This folding blade of a pocket tool pries, turns slotted screws and lifts crown caps, and it must bear 50 N across its flat at the tip, outdoors; 100,000 are needed a year. From its pivot, shut, with x along the handle and y into it, it meets a 3.97 mm pin at (0, 0), a steel floor at y = 9 beyond x = 14, a magnet that holds a flat at y = 7.2 from x = 6 to 14, and, once turned 180 degrees, a stop at (9, -4.1) on its back. A lock nose rides its tail at 8.5 mm radius and then bears on an end face from (-5.15, -4.1) to (-5.5, -6.5); the blade may take 2.4 mm of the pack's width.

Prying bends the blade across its thin direction, so thickness matters most. I use 2 mm of 420 stainless at 50 HRC. The arm is narrowest beside the cap hook, about 5.5 mm wide and 27.5 mm from the tip. There, 50 N gives 50 × 27.5 ÷ 3.65 ≈ 380 MPa.

The tip is 6 mm wide and ground at 4 degrees on both faces, down to 0.8 mm, so it enters a screw slot or a gap and thickens quickly behind.

The cap hook is cut into the edge that faces the handle's floor. Its tooth catches the cap's rim while the arm rests on top, and the opening is about 7 mm high. The tooth's outer edge is also the hump that lands on the steel floor.

The outline is blanked in one stroke. Bore, tip and lock face are ground after hardening, because those three set the fit. The blade is passivated.

The part in FreeCAD (millimetres):

```python
"""Pry driver."""

import FreeCAD as App
import Part
from FreeCAD import Vector
from math import cos, hypot, radians, sin, tan


def turned(point, angle):
    x, y, a = *point, radians(angle)
    return x * cos(a) - y * sin(a), x * sin(a) + y * cos(a)


def polar(r, angle):
    return turned((r, 0), angle)


WALL = 1
BACK = 10
CEILING = BACK - WALL
PIVOT_D = 4
KICK_Y = 7.2
LOBE_R = 8.5
SPINE_Y = -4.1
LOCK_X, LOCK_SLOPE = 5.15, 9  # the lock face leans 4 degrees more than the nose's path: a wedge that locks itself


def on_lock_face(y):
    return LOCK_X + (y + SPINE_Y) * tan(radians(LOCK_SLOPE)), y


KICK = [(14, KICK_Y, 0.5), (6, KICK_Y, 0.6)]
LOCK_FACE = [(*turned(on_lock_face(y), 180), 0.3) for y in (6.5, -SPINE_Y)]
TANG = [(6, -SPINE_Y, 1), (-9.35, -SPINE_Y, 4.6), (*polar(LOBE_R / cos(radians(17)), 207), 8.3), *LOCK_FACE, (10.2, SPINE_Y, 1)]
HUMP = (14.4, CEILING, 0.5)  # lands on the steel web, which takes the hand's grip on a shut implement
PRY = KICK + TANG + [(11.6, -5.4, 1), (47.4, -5.4, 0.3), (47.4, 0.6, 0.3), (33, 1.3, 10), (18.2, -0.1, 2), (17.3, 6.9, 2.6),
                     (21.1, 7, 0.3), (21, CEILING, 0.5), HUMP]
THICK = 2
TIP_X, BEVEL_Z, BEVEL_ANGLE = 47.4, 0.4, 4


def rounded_corner(before, corner, after):
    """The start, middle and end of the arc that rounds a corner."""
    x, y, r = corner
    ax, ay = before[0] - x, before[1] - y
    bx, by = after[0] - x, after[1] - y
    a, b = hypot(ax, ay), hypot(bx, by)
    ax, ay, bx, by = ax / a, ay / a, bx / b, by / b
    mx, my = ax + bx, ay + by
    m = hypot(mx, my)
    cos_half, sin_half = m / 2, hypot(ax - bx, ay - by) / 2
    setback = r * cos_half / sin_half
    reach = r / sin_half - r
    return (
        (x + ax * setback, y + ay * setback),
        (x + mx / m * reach, y + my / m * reach),
        (x + bx * setback, y + by * setback),
    )


def outline(corners, z):
    """The closed line through a list of corners, each with its radius."""
    arcs = [
        [Vector(*point, z) for point in rounded_corner(corners[i - 1], corner, corners[(i + 1) % len(corners)])]
        for i, corner in enumerate(corners)
    ]
    edges = []
    for i, (start, middle, end) in enumerate(arcs):
        edges.append(Part.Arc(start, middle, end).toShape())
        edges.append(Part.LineSegment(end, arcs[(i + 1) % len(arcs)][0]).toShape())
    return Part.Wire(edges)


plate = Part.Face(outline(PRY, -THICK / 2)).extrude(Vector(0, 0, THICK))
plate = plate.cut(Part.makeCylinder(PIVOT_D / 2, THICK, Vector(0, 0, -THICK / 2)))

# What the grinding wheel takes away along one bevel
slope = tan(radians(BEVEL_ANGLE))
rise = THICK / 2 + 0.05 - BEVEL_Z
profile = [
    Vector(TIP_X + x, 3, BEVEL_Z + z)
    for x, z in [(0.5, -0.5 * slope), (-rise / slope, rise), (0.5, rise)]
]
wheel = Part.Face(Part.makePolygon(profile + profile[:1])).extrude(Vector(0, -10, 0))

result = plate.cut(wheel).cut(wheel.mirror(Vector(0, 0, 0), Vector(0, 0, 1)))
Part.show(result)
```
